If a user backs off the outer stop of our air slide, the pistons must not strike metal. Please design the cushion that sits on each of the two rods.

Measure along the rod from the flat metal face in front of the piston. The rod is 6 mm across and the bore 12. At the normal end of stroke, the flat nose of the rod's bearing stands 2.5 away, with a 6.05 mm hole broken to about 6.65. The cushion must not touch it there, but must meet it within another 1 mm.

The two cushions then share 158 N of standing thrust. Air for the return stroke enters from the side through a 2.5 mm hole centred 1 mm in front of the datum face, so it must get past the cushion. It must stay on the rod without other parts. Oil mist, -10 to 60 °C. Yearly need: 6,000.

Polyurethane takes repeated blows and oil mist, and a plain ring is a simple moulding.

It is 2 mm thick, so 0.5 mm remains to the bearing's nose at the normal end of stroke. The 5.8 mm hole is 0.2 smaller than the rod and grips it, so nothing else is needed to hold the ring.

The outside is 9.5 mm. In the 12 mm bore this leaves a gap of 1.25 all round, 42 mm² in area, against 4.9 mm² for the air hole that opens beside it. The return stroke can therefore start with the ring right in front of the hole.

Inside its 0.3 mm chamfers, about 27 mm² of each ring meets the nose. The standing thrust gives 79 / 27 = 3 MPa. How much it squeezes in a moving stop is still to be tested.

The model, in OpenSCAD:

```openscad
// Rod bumper.

$fn = 96;

edge = 0.3; // broken outer edges
rod_bumper_d = 9.5;
rod_bumper_hole_d = 5.8;
rod_bumper_t = 2;

module washer(d, hole_d, thick, edge) {
    rotate_extrude()
        polygon([
            [hole_d / 2, 0],
            [d / 2 - edge, 0],
            [d / 2, edge],
            [d / 2, thick - edge],
            [d / 2 - edge, thick],
            [hole_d / 2, thick]
        ]);
}

washer(rod_bumper_d, rod_bumper_hole_d, rod_bumper_t, edge);
```
